A robot's upper arm has a round drum with a domed end at the shoulder. A service opening in that dome gives access to screws and wires and needs a removable cover.

- The dome is 164 mm across with a radius of 286 mm. The cover continues it.
- The cover drops into a bore of 126 mm. Its flat seat lies 4.5 mm below the dome's surface at the bore's edge.
- The opening inside the seat is 104 mm.
- The seat has two M3 threads, opposite each other on a 113 mm circle.
- A coloured disc, 25 mm across and 1 mm thick, is bonded in the centre and may stand out by 0.2 mm at most.
- Dust and splashing water stay out, to IP54. The cover carries no load from the arm.
- It is opened with hand tools for service.
- 300 are needed a year.

The cover is round and only has to seal and match a curve, so it is turned from 6061-T6 and anodised black.

Its edge is 125.6 mm, which drops into the 126 mm bore with 0.2 mm all round. At the inner end a rebate of 123.6 mm leaves 1.2 mm to the bore. A 1.5 mm O-ring there is squeezed by a fifth. It seals on the bore, so the two screws need not press it down and two are enough.

The screws' heads sit in counterbores, 3 mm above the seat, and have seals of their own, because their holes lie inside the O-ring.

The outside follows the 286 mm dome. A central recess of 25.4 mm, 0.9 mm deep at its edge, leaves the disc's rim only 0.1 mm out. The back is hollowed to save weight, leaving 2 mm under the disc and about 3 mm midway out. A flat land outside 102 mm remains for the seat and screws.

With the screws out, the O-ring still grips the bore, and a smooth dome with a 0.2 mm gap round it would give hand tools no hold. So the cover has two blind M3 threads in its outside, 3 mm deep in 4 mm holes, on the 113 mm circle midway between the screws. Its own screws, turned into them, are the handles, and the 1.9 mm left under the holes keeps it tight.

The part in build123d (millimetres):

```python
"""Arm root cap. Z runs along the drum's axis into the arm, so the outside faces down: the dome's crown is at z = -62 and the seat at z = -50.5."""

import math
from types import SimpleNamespace as Sizes
from build123d import *

SHOULDER_HEIGHT = 348  # J2 above the mounting face
SHOULDER_CRANK = 62  # J2 ahead of J1 and of the upper arm's centre line
SHOULDER_SIDE = 135  # upper arm beside J1
GAP = 0.5  # between two links that turn on each other
NIP = 0.1  # a clamped bearing stands proud of its seat
LEAD = 0.5  # lead-in chamfers
SQUEEZED = 1.2
PITCH = {3: 0.5, 4: 0.7, 5: 0.8, 6: 1, 8: 1.25, 10: 1.5}
CLEAR = {3: 3.4, 4: 4.5, 5: 5.5, 6: 6.6, 8: 9, 10: 11}
HEAD_D = {3: 5.5, 4: 7, 5: 8.5, 6: 10, 8: 13, 10: 16}  # ISO 4762
LARGE = Sizes(
    name="Large", outside=156, bore=126, seal=(152, 8), band=16, case=124, web=10, shield=9, tube=(21.5, 19), shaft_bore=25, board=120, board_flats=99, posts=(94, 25), leads=(102, 11), feeds=3,
    gear=Sizes(size=40, d=135, wide=17, pilot=(110, 4), pitch=101.6, cup=46, boss=64, boss_bore=36, boss_t=10, hub=22, grams=(850, 320, 440), torques=(345, 484, 738)),
    cross=Sizes(bore=105, d=151, wide=13.5, pitch=124, roller=6, head=132, drop=10.5, grams=(730, 555), kilonewtons=50),
    motor=Sizes(d=115, stack=25, wind=6.5, gap_d=87, bore=72, rim=2.8, slots=24, poles=28, grams=(549, 370, 367), torque=4.3, rpm=2750),
    brake=Sizes(d=84, long=18, seat=35, torque=5, watts=12, grams=480), front=(30, 42, 7), neck=(35, 42, 4), rear=(40, 52, 7), tail=(30, 37, 4), ring=(44.5, 18.5, 2), flange=(142, 15.5, 50, 24),
    dowel=(6, 20), mount=(4, 30, 20, 143), spline=(6, 30, 12, 120), cup=(6, 20, 16, 54), rim=(5, 16, 12), face=(8, 30, 8, 88), clamp=5, clamp_ring=(70, 102), trunk=6.6, tongue=44, masts=(0, 85), spring=(0.5, 3))
MEDIUM = Sizes(
    name="Medium", outside=108, bore=88, seal=(103, 4), band=13, case=86, web=7, shield=9, tube=(13.5, 11), shaft_bore=16, board=84, board_flats=84, posts=(66, 17), leads=(68, 7.5), feeds=2,
    gear=Sizes(size=32, d=96, wide=14, pilot=(94, 2), pitch=81.3, cup=40, boss=52, boss_bore=24, boss_t=5, hub=18, grams=(340, 165, 230), torques=(178, 281, 433)),
    cross=Sizes(bore=84, d=100, wide=10, pitch=92, roller=3, drop=1, grams=75, kilonewtons=18),
    motor=Sizes(d=76, stack=25, wind=5, gap_d=54, bore=40, rim=2, slots=18, poles=20, grams=(277, 155, 200), torque=2, rpm=3800),
    brake=Sizes(d=58, long=13, seat=22, torque=2, watts=7, grams=195), front=(20, 32, 7), neck=(22, 28, 4), rear=(25, 37, 7), tail=(20, 27, 4), ring=(34, 13.5, 1.5), flange=(97, 11.5, 38, 20),
    dowel=(4, 12), mount=(3, 20, 18, 92), spline=(3, 10, 16, 89), cup=(5, 12, 14, 43), rim=(4, 12, 16), face=(5, 20, 10, 56), clamp=4, clamp_ring=(44, 66), trunk=5, tongue=33, masts=(0, 22), spring=(0.4, 2.2))
SMALL = Sizes(
    name="Small", outside=80, bore=62.5, seal=(76, 4), band=10, case=60, web=13, shield=7, tube=(10.5, 8), shaft_bore=12, board=61, board_flats=61, posts=(48, 20), leads=(47, 5.5), feeds=1,
    gear=Sizes(size=17, d=60, wide=6.5, pilot=(48, 2.5), pitch=43.2, cup=28, boss=31, boss_bore=18, boss_t=4, hub=11, grams=(75, 28, 38), torques=(31, 51, 70)),
    cross=Sizes(bore=45, d=75, wide=8, pitch=57, roller=3, head=61, drop=7, grams=(125, 110), kilonewtons=12),
    motor=Sizes(d=50, stack=14, wind=4, gap_d=35, bore=26, rim=1.6, slots=18, poles=20, grams=(69, 43, 49), torque=0.42, rpm=3800),
    brake=Sizes(d=40, long=13, seat=16, torque=0.5, watts=5, grams=85), front=(15, 24, 5), neck=(17, 23, 3), rear=(17, 26, 5), tail=(15, 21, 4), ring=(29, 11.25, 1.28), flange=(70, 9, 29, 16),
    dowel=(3, 8), mount=(3, 20, 6, 69), spline=(3, 14, 8, 54), cup=(3, 10, 12, 25), rim=(3, 8, 8), face=(4, 10, 6, 39), clamp=0, trunk=3.6, tongue=26.5, masts=(18, 7.5), spring=(0.3, 1.8))
SPLINE_TOP = 2  # the circular spline's front face
CASE_FLANGE = 5
MEDIUM_CASE = Sizes(flange=18, sunk=6, land=12)  # its flange runs back to the cup's floor, over sunk screws; the length of the housing's narrow bore behind it, round their threads
BOARD_T = 1.6
BRAKE_PLATE = 1.5  # the brake's friction plate, which the board's standoffs clamp
RING_OFF = 1.3
BRIDGE = Sizes(post=7, t=5, arm=7)  # over the board; it carries the bearing of the output's pole ring
MOTOR_LEADS = 120
for j in (LARGE, MEDIUM, SMALL):  # levels along each joint
    j.z_spline = SPLINE_TOP - j.gear.wide
    j.z_cross = j.z_spline - j.cross.drop
    j.z_case = j.z_cross - j.cross.wide
    j.z_seat = j.z_case - (MEDIUM_CASE.flange if j is MEDIUM else CASE_FLANGE)
    j.z_mount = j.z_case - MEDIUM_CASE.sunk if j is MEDIUM else j.z_cross
    j.z_boss = SPLINE_TOP - j.gear.cup
    j.z_stack = j.z_boss - j.web - 1 - j.motor.wind
    j.z_shield = j.z_stack - j.motor.stack - max(j.motor.wind + 2, 7)
    j.z_rear = j.z_shield + NIP - j.rear[2]
    j.z_brake = j.z_shield - j.shield
    j.z_board = j.z_brake - BRAKE_PLATE - j.posts[1]
    j.z_ring = j.z_board - BOARD_T - RING_OFF
    j.z_bridge = j.z_board - BOARD_T - BRIDGE.post
    j.z_hub = j.z_bridge - j.tail[2] - 0.3
    j.board_at = Pos(0, 0, j.z_board) * Rot(0, 0, MOTOR_LEADS) * Rot(180, 0, 0)
    j.z_rim = (j.flange[1] + SPLINE_TOP) / 2
    j.shield_d = j.case - 5
    j.floor = j.face[1] - j.clamp - j.flange[1] + SPLINE_TOP + 1.5  # wall that is screwed to a face flange
BASE_TOP = 204
DOT_D, DOT_T = 25, 1
CAP_EDGE = 4.5
SHOULDER = Sizes(joint=LARGE, socket=LARGE, spigot=0, nose=40, hand=1, crank=SHOULDER_CRANK, rise=SHOULDER_HEIGHT - BASE_TOP - GAP, drum=164, seam=78, crown=76, sag=15, edge=8,
                 neck=LARGE.outside, throat=134, bulge=30, waist=((-36, 66), (69, 48), -63, 42), wrap=(-104, 12), blend=14, wall=6, cap=(110, 102, 62, 129), band=10)
ARM_ROOT = Sizes(joint=LARGE, socket=None, spigot=108, nose=-SHOULDER.nose, hand=1, crank=SHOULDER_CRANK, rise=120, drum=164, seam=SHOULDER_SIDE - SHOULDER.seam - GAP, crown=62, sag=12, edge=8,
                 neck=120, throat=94, bulge=22, waist=((-28, 62), (58, 26), -52, 40), wrap=(-92, 4), blend=8, wall=6, cap=(126, 104, 113, 90), band=0)
DOWN = (Align.CENTER, Align.CENTER, Align.MAX)
FLIP = Rot(180, 0, 0)


def polar(r, angle, z=0):
    return (r * math.cos(math.radians(angle)), r * math.sin(math.radians(angle)), z)


def outline(points):
    """A closed half section from (diameter, z) corners, as (diameter, z, point on the arc that leads there).
    A third figure is a chamfer at that corner or, if negative, a radius; ("arc", d, z) is a point on an arc to the next corner."""
    path, via = [], None
    for k, p in enumerate(points):
        if p[0] == "arc":
            via = p[1:]
            continue
        if len(p) == 2:
            path.append((*p, via))
        else:
            here = Vector(p[0] / 2, p[1])
            a, b = ((Vector(q[0] / 2, q[1]) - here).normalized() for q in (points[k - 1], points[(k + 1) % len(points)]))
            half = math.radians(a.get_angle(b)) / 2
            leg = p[2] if p[2] > 0 else -p[2] / math.tan(half)
            start, end, mid = here + a * leg, here + b * leg, here - (a + b).normalized() * p[2] * (1 / math.sin(half) - 1)
            path += [(2 * start.X, start.Y, None), (2 * end.X, end.Y, (2 * mid.X, mid.Y) if p[2] < 0 else None)]
        via = None
    return path


def half_section(points):
    path = outline(points)
    with BuildSketch(Plane.XZ) as section:
        with BuildLine():
            for (d0, z0, _), (d1, z1, via) in zip(path, path[1:] + path[:1]):
                if via:
                    ThreePointArc((d0 / 2, z0), (via[0] / 2, via[1]), (d1 / 2, z1))
                else:
                    Line((d0 / 2, z0), (d1 / 2, z1))
        make_face()
    return section.sketch


def on_circle(count, circle, z, start=0, turn=Location()):
    return [Pos(*polar(circle / 2, start + 360 * k / count, z)) * turn for k in range(count)]


def holes(name, kind, d, depth, places, blind=False, sunk=0, pitch=None, paired=False):
    """A pattern of holes along -Z of each place. kind: plain, ream, tap, counterbore or countersink; for the last three d is the thread."""
    pitch = pitch or PITCH.get(d)
    hole = Sizes(name=name, kind=kind, d=d, depth=depth, places=places, blind=blind, sunk=sunk, pitch=pitch, paired=paired, drill=d, deep=depth)
    if kind == "tap":
        hole.drill, hole.deep = round(d - pitch + 0.001, 1), depth + 2 * pitch
    elif kind in ("counterbore", "countersink"):
        hole.drill, hole.head = CLEAR[d], HEAD_D[d] + 0.5 if kind == "counterbore" else 2.24 * d + 2 * sunk
    return hole


def drill(patterns):
    """Cuts hole patterns from the part that is being built."""
    for h in patterns:
        with Locations(*h.places):
            if h.kind == "counterbore":
                CounterBoreHole(h.drill / 2, h.head / 2, h.sunk, h.depth)
            elif h.kind == "countersink":
                CounterSinkHole(h.drill / 2, h.head / 2, h.depth, 90)
            else:
                Cylinder(h.d / 2, h.depth, align=DOWN, mode=Mode.SUBTRACT)
            if h.kind == "tap" and h.blind:
                Cylinder(h.drill / 2, h.deep, align=DOWN, mode=Mode.SUBTRACT)


def dome_radius(k):
    return (k.drum ** 2 / 4 + k.sag ** 2) / (2 * k.sag)


def dome(k, d):
    """Where the dome lies along the drum at diameter d."""
    return dome_radius(k) - k.crown - math.sqrt(dome_radius(k) ** 2 - d ** 2 / 4)


def cap_seat(k):
    return round(dome(k, k.cap[0]) + CAP_EDGE, 1)


def cap_screws(k, z):
    return on_circle(2, k.cap[2], z, k.cap[3], FLIP)


def cap_section(k):
    """A cap carries the dome on, with a recess for the dot and a rebate for its O-ring."""
    d, seat, groove, hollow, dot = k.cap[0] - 0.4, cap_seat(k), k.cap[0] - 2 * SQUEEZED, k.cap[2] - 11, DOT_D + 0.4
    return [(0, dot_seat(k)), (dot, dot_seat(k)), (dot, dome(k, dot)), ("arc", 0.6 * d, dome(k, 0.6 * d)), (d - 1, dome(k, d - 1)), (d, dome(k, d) + LEAD), (d, seat - 2), (groove, seat - 2), (groove, seat, 0.3),
            (hollow, seat), (hollow - 6, dome(k, hollow) + 2), (DOT_D, dot_seat(k) + 2), (0, dot_seat(k) + 2)]


def dot_seat(k):
    return -k.crown + DOT_T + 0.2


def cap_holes(k):
    top = round(dome(k, k.cap[2] - 7), 1)
    return [holes("screws", "counterbore", 3, cap_seat(k) - top, cap_screws(k, top), sunk=cap_seat(k) - top - cap_grip(k)),
            holes("pulling threads", "tap", 3, 3.6, on_circle(2, k.cap[2], top, k.cap[3] + 90, FLIP), blind=True)]  # 3 deep in the dome, which starts 0.6 below top there


def cap_grip(k):
    return 5 if k is SHOULDER else 3


k = ARM_ROOT
points = cap_section(k)
patterns = cap_holes(k)

with BuildPart() as piece:
    revolve(half_section(points), Axis.Z)
    drill(patterns)

result = piece.part
```
